On a welding robot's elbow, a cast box of earthed aluminium holds cable joints, some of them at 220 V, and the harness enters through its lid. 400 lids a year. Positions are from the middle of the box's opening, x across and z up.

- Box rim: flat, 115 mm wide and 154 mm high over its outside, corners of 36 mm radius.
- Threads in the rim: M4, 9 mm deep, at (±51, ±39) and (0, ±70.5).
- Cable gland at (0, 0): it needs a 44 mm hole and is held from outside by two M4 × 10 screws at (±30, 0). Its flange is 6 mm thick.
- The cable loop outside swings with the elbow and tugs at the gland with about 50 N.
- The lid comes off for service with the gland still on it.
- It must keep out spatter and falling dirt; the joint needn't be watertight.

With the gland staying on the lid, its screws need threads in the lid itself; loose nuts inside would fall among the cables. That settles material and thickness. In 4 mm of mild steel an M4 thread has more than five turns, plenty for 50 N, and an M4 × 10 screw through the 6 mm flange ends flush with the back.

The lid is a flat plate, laser cut with all its holes in one go, then tapped and painted. A pressed or moulded lid would need a tool and bring nothing that the flat rim asks for.

The outline is the rim's own, 115 × 154 mm with 36 mm corners, so no edge stands out to catch a cable. Six 4.5 mm holes take the rim's screws. There is no gasket, as the brief allows.

Paint alone between lid and rim would leave the steel lid without a sure earth, over joints at 220 V. So the top rim screw, at (0, 70.5), earths it. Under its head lies an M4 serrated lock washer, which bites through the lid's paint; its teeth are on the inside, where the small head covers them. The screw itself goes in unpainted and without thread lock, so that its thread meets the bare metal of the box's. Screw and washer must go back in that hole after each service.

CAD program (build123d, mm):

```python
"""Cable box cover.

It lies flat: x is across and y is the brief's z. The middle of the box's opening is at x = -165.5, y = 209; the outer face is z = 0.
"""

import math
from collections import namedtuple
from build123d import *

LEAD = 0.5  # lead-in chamfer of bores and shaft ends
PLATE_THICK = 4
CLEAR = {3: 3.4, 4: 4.5, 5: 5.5, 6: 6.6, 8: 9, 10: 11, 12: 13.5}
Holes = namedtuple("Holes", "axis spots d mouth floor kind", defaults=["drill"])  # kind: drill, tap, fine (pitch 1), ream, sink
Seat = namedtuple("Seat", "axis centre d mouth floor cored fit", defaults=[0, False])  # cored: the hole that is there before
Flat = namedtuple("Flat", "axis box mouth floor corner", defaults=[0])  # without a corner radius it is open all round
UP = (Align.CENTER, Align.CENTER, Align.MIN)
CUT = Mode.SUBTRACT
O = (0, 0)


def spot(axis, at, centre=O):
    u, v = centre
    return Vector({"x": (at, u, v), "y": (u, at, v), "z": (u, v, at)}[axis])


def level(axis, at):
    return Plane(spot(axis, at), spot(axis, 0, (1, 0)), spot(axis, -1 if axis == "y" else 1))


def place(axis, at, way=1, centre=O, turn=0):
    """Stands a piece with its z along the axis (or against it), and its x turned by so many degrees."""
    return Location(Plane(spot(axis, at, centre), spot(axis, 0, polar(1, turn)), spot(axis, way)))


def polar(r, angle, centre=O):
    return (centre[0] + r * math.cos(math.radians(angle)), centre[1] + r * math.sin(math.radians(angle)))


def grid(us, vs, centre=O):
    return [(centre[0] + u, centre[1] + v) for u in us for v in vs]


def rounded(*corners):
    """A polygon through (u, v, corner radius)."""
    with BuildSketch() as outline:
        Polygon(*[c[:2] for c in corners], align=None)
        for u, v, radius in corners:
            if radius:
                fillet(outline.vertices().sort_by_distance((u, v, 0))[0], radius)
    return outline.face()


def pad(u0, u1, v0, v1, radius=0):
    return rounded((u0, v0, radius), (u1, v0, radius), (u1, v1, radius), (u0, v1, radius))


def prism(axis, outline, a, b, mode=Mode.ADD):
    return extrude(level(axis, a) * outline, amount=abs(b - a), dir=spot(axis, 1 if b > a else -1), mode=mode)


def rods(axis, spots, d, a, b, mode=Mode.ADD):
    with Locations(*[place(axis, min(a, b), 1, s) for s in spots]):
        return Cylinder(d / 2, abs(b - a), align=UP, mode=mode)


def cutters(f):
    """What a feature takes away, with the stock over it."""
    out = 1 if f.mouth > f.floor else -1
    if isinstance(f, Holes):
        return rods(f.axis, f.spots, f.d, f.mouth + out * 0.1, f.floor, Mode.PRIVATE).solids()
    if isinstance(f, Flat):
        return prism(f.axis, pad(*f.box, f.corner), f.mouth + out, f.floor, Mode.PRIVATE).solids()
    r, depth = f.d / 2, abs(f.mouth - f.floor)
    mouth = [(r, depth - LEAD), (r + 2 * LEAD, depth + LEAD), (r + 2 * LEAD, depth + 1)] if f.fit else [(r, depth + 1)]
    seat = revolve(Plane.XZ * rounded(*[(u, v, 0) for u, v in [(0, 0), (r, 0), *mouth, (0, depth + 1)]]), Axis.Z, mode=Mode.PRIVATE)
    return (place(f.axis, f.floor, out, f.centre) * seat).solids()


def machine(features):
    """Cuts faces and seats, then holes, into the part that is being built."""
    for kinds in (Flat, Seat, Holes):
        if tools := [tool for f in features if isinstance(f, kinds) for tool in cutters(f)]:
            add(tools, mode=CUT)


GLAND_HOLE = 44
GLAND_SPOTS = grid((-30, 30), (0,))
CABLE_BOX = (-223, -108, 132, 286)
CABLE_BOX_SPOTS = grid((-216.5, -114.5), (170, 248)) + grid((-165.5,), (138.5, 279.5))  # the last one's screw earths the lid: serrated washer, no paint, no thread lock


def cable_box(inset):
    x0, x1, z0, z1 = CABLE_BOX
    return pad(x0 + inset, x1 - inset, z0 + inset, z1 - inset, 36 - inset)


ELBOW_GLAND = (-165.5, 209)
CABLE_BOX_COVER_TAPS = [Holes("z", [(ELBOW_GLAND[0] + u, ELBOW_GLAND[1] + v) for u, v in GLAND_SPOTS], 4, PLATE_THICK, -1, "tap")]


def pierced(outline, *holes):
    """An outline with holes: (centres, diameter) or (centres, diameter, travel of a slot along x)."""
    with BuildSketch() as flat:
        add(outline)
        for spots, d, *travel in holes:
            with Locations(*spots):
                if travel:
                    SlotCenterToCenter(travel[0], d, mode=CUT)
                else:
                    Circle(d / 2, mode=CUT)
    return flat.face()


def cable_box_cover_flat():
    return pierced(cable_box(0), (CABLE_BOX_SPOTS, CLEAR[4]), ([ELBOW_GLAND], GLAND_HOLE))


flat = cable_box_cover_flat()
thick = PLATE_THICK
taps = CABLE_BOX_COVER_TAPS

with BuildPart() as piece:
    prism("z", flat, 0, thick)
    machine(taps)

result = piece.part
```
